To correct its span, a balance lowers a built-in 1 kg weight onto its load receiver. Two identical carriers, one on each side of the receiver, must catch it and let it go again.

Datum: the lower of two 3 mm dowels in the receiver's side face. The other dowel is 16 mm above it, with an M3 thread halfway between.

The weight is a round bar lying across the receiver. Lowered, its axis is 26 mm behind the datum and 11.6 mm above it. Parked, it is 2.4 mm higher and must touch nothing. At each carrier it has a neck 14 mm across, which starts at the side face and runs 6 mm outward. Lifting arms work 7 mm outside the face. A fixed floor lies 8 mm below the datum.

Each carrier bears 5 N, and must bring the weight to the same place every time. 8,000 a year.

A flat plate does it: 2 mm stainless 304, laser-cut and tumbled, with no bend. It fits inside the 6 mm neck and leaves room for a screw head before the lifting arms. Being the same on both faces, it serves left and right.

The weight lies in a square notch, so it centres itself. When it is parked, 2.4 mm higher, the neck is 2.4 / √2 = 1.7 mm off both flanks. Under the notch about 7.5 mm of plate remains, and at 5 N stress is no concern. The lower edge runs 5 mm below the datum, 3 mm clear of the floor.

The lower dowel sits in a reamed 3.03 mm hole and sets the position. The upper one has an upright slot, 3.2 x 4.2 mm, which only stops rotation and forgives the dowels' spacing. Its 0.1 mm of play a side can move the notch up or down by 0.16 mm before the screw clamps it.

The model, in OpenSCAD:

```openscad
// Weight hook. One on each side of the receiver, set by two dowels, in a hole and a slot; the weight lies in them while the span is adjusted.
// Drawn flat: the balance's y, to the rear, is x here, and its z, upward, is y. The lower dowel, the datum, lies at [27, 28].

$fn = 96;

M3_CLEAR = 3.4;
SLIP = 0.03;
DOWEL_D = 3;
CELL_Y = 5;
CELL_Z = 19;
RECEIVER = -29;
RECEIVER_BACK = -15;
LOAD_Y = (RECEIVER + RECEIVER_BACK) / 2;
HOOK_SCREW_Z = 17;
HOOK_DOWELS_Z = [9, 25];
WEIGHT_Y = 53;
WEIGHT_Z = 42;
WEIGHT_DROP = 2.4;
HOOK_NECK = 14;
HOOK_T = 2;
HOOK_SLOT = [4.2, DOWEL_D + 0.2];
HOOK_Y = CELL_Y - LOAD_Y;

eps = 0.01;

function unit(v) = v / norm(v);

// The arc of radius r that rounds corner p between its neighbours a and b.
function corner(a, p, b, r) =
    let (
        u = unit(a - p),
        v = unit(b - p),
        half = acos(u * v) / 2,
        centre = p + unit(u + v) * r / sin(half),
        start = p + u * r / tan(half) - centre,
        from = atan2(start[1], start[0]),
        turn = (cross(u, v) < 0 ? 1 : -1) * (180 - 2 * half),
        steps = ceil($fn * abs(turn) / 360)
    )
    [for (i = [0 : steps]) centre + r * [cos(from + turn * i / steps), sin(from + turn * i / steps)]];

// A polygon through points [x, y, radius]; the third number rounds that corner.
module outline(points) {
    n = len(points);
    xy = [for (p = points) [p[0], p[1]]];
    polygon([
        for (i = [0 : n - 1])
            each corner(xy[(i + n - 1) % n], xy[i], xy[(i + 1) % n], points[i][2])
    ]);
}

// A square notch in which a neck at (y, z) lies, from its rear horn to its front one.
function vee(y, z, neck, top) =
    let (apex = z - neck / 2 * sqrt(2))
    [[y + top - apex, top, 1], [y, apex, 2], [y - top + apex, top, 1]];

// A slot along y; size is its overall length and its width.
module slot(size) {
    hull()
        for (side = [-1, 1])
            translate([0, side * (size[0] - size[1]) / 2])
                circle(d = size[1]);
}

y = HOOK_Y;
low = CELL_Z + HOOK_DOWELS_Z[0];
high = CELL_Z + HOOK_DOWELS_Z[1];

module hook() {
    difference() {
        linear_extrude(HOOK_T)
            outline(concat(
                [[y - 5, low - 5, 2], [WEIGHT_Y + 10, low - 5, 4], [WEIGHT_Y + 10, 37, 1]],
                vee(WEIGHT_Y, WEIGHT_Z - WEIGHT_DROP, HOOK_NECK, 37),
                [[y + 12, 37, 3], [y + 5, high + 5, 2], [y - 5, high + 5, 2]]
            ));
        translate([0, 0, -eps])
            linear_extrude(HOOK_T + 2 * eps) {
                translate([y, low])
                    circle(d = DOWEL_D + SLIP);
                translate([y, high])
                    slot(HOOK_SLOT);
                translate([y, CELL_Z + HOOK_SCREW_Z])
                    circle(d = M3_CLEAR);
            }
    }
}

hook();
```
